Work in a machine vise is pushed against this jaw. Datum: front end of the vise's ways, on their top face, at mid-width.

- Ways: 195 mm wide overall with a 74 mm gap in the middle. A cross slot, 16 wide and 8 deep, is centred 20 mm from the front end and runs to 87 mm each side, with 7 mm corner radii.
- Two M16 screws come up from below, 44 mm from the front end and 79 mm each side; 24 mm of thread stands above the ways.
- A hardened plate, 200 x 66 x 22, goes on the gripping face with two M12 screws, 64 mm each side and 33.2 mm up, each reaching 18 mm in. The user may also want it on the outer face.
- Load: 31 kN towards the front end, up to 50 mm above the ways.
- Room: 66 mm along the ways, plate not counted; a longer jaw takes from the vise's 230 mm opening.
- Coolant; 1,500 a year.

The 31 kN should not rest on screw friction, so the jaw has its own keys. They are left standing when the cast block is milled: 15.95 mm wide, 7 high and 41 long on each side of the gap. Shear in them is 31,000/(2 × 41 × 16) = 24 MPa. They end at 78 mm, short of the slot's round corners.

The screws then only stop the jaw from tipping about its front edge. At 50 mm height the load is 53.5 mm above the middle of the keys, so they share 31 × 53.5/44 = 38 kN, or about 120 MPa in an M16. Their 24 mm of thread is 1.5 diameters, which suits ductile iron.

The block is 66 mm long and 52 high, so iron backs the plate up to the highest load. Both end faces have the same tapped holes for the plate. A sand-cast block with 3 mm of stock is milled all over and ground, which makes the keys' flanks parallel to the gripping face.

The part in CadQuery (millimetres):

```python
"""Fixed jaw."""

import cadquery as cq

COARSE = {6: 1, 8: 1.25, 12: 1.75, 16: 2, 20: 2.5}  # ISO 261 pitches
TAP_DRILL = {6: 5, 8: 6.8, 12: 10.2, 16: 14}
FIT = 0.05  # the keys' play in the cross slot, off their width
BED_W = 195
GAP_W = 74
PLATE_H = 66
PLATE_LIFT = 0.2
PLATE_SCREW = 12
PLATE_SCREW_Y = 64
PLATE_THREAD = 21
PLATE_SCREW_Z = PLATE_LIFT + PLATE_H / 2
JAW_H = 52
FIXED_L = 66
EDGE = 0.5
RIB_X, RIB_W, RIB_H, RIB_Y = 20, 16, 7, 78  # the fixed jaw's integral keys
JAW_BOLT = 16
JAW_BOLT_X = 44
JAW_BOLT_Y = 79
JAW_THREAD = 27
SIDES = (-1, 1)


def block(x0, x1, width, z0, z1):
    """A box that is centred across the vise."""
    return cq.Workplane("XY", origin=(x0, 0, z0)).box(x1 - x0, width, z1 - z0, centered=(False, True, False))


def tapped_holes(body, origin, normal, y, d, depth):
    """A pair of blind threads with chamfered mouths; the tap drill goes three pitches deeper."""
    plane = cq.Plane(origin=origin, xDir=(0, 1, 0), normal=normal)
    points = [(s * y, 0) for s in SIDES]
    return (
        body.copyWorkplane(cq.Workplane(plane))
        .pushPoints(points)
        .cskHole(d, d + 2 * EDGE, 90, depth)
        .pushPoints(points)
        .hole(TAP_DRILL[d], depth + 3 * COARSE[d])
    )


def plate_holes(body, length):
    """Both end faces of a jaw take a plate."""
    for x, way in ((0, -1), (length, 1)):
        body = tapped_holes(body, (x, 0, PLATE_SCREW_Z), (way, 0, 0), PLATE_SCREW_Y, PLATE_SCREW, PLATE_THREAD)
    return body


ribs = block(RIB_X - (RIB_W - FIT) / 2, RIB_X + (RIB_W - FIT) / 2, 2 * RIB_Y, -RIB_H, 0).cut(
    block(0, FIXED_L, GAP_W, -RIB_H, 0)
)

part = block(0, FIXED_L, BED_W, 0, JAW_H).faces(">Z").edges().chamfer(EDGE).union(ribs)
part = plate_holes(part, FIXED_L)
part = tapped_holes(part, (JAW_BOLT_X, 0, 0), (0, 0, -1), JAW_BOLT_Y, JAW_BOLT, JAW_THREAD)

result = part
```
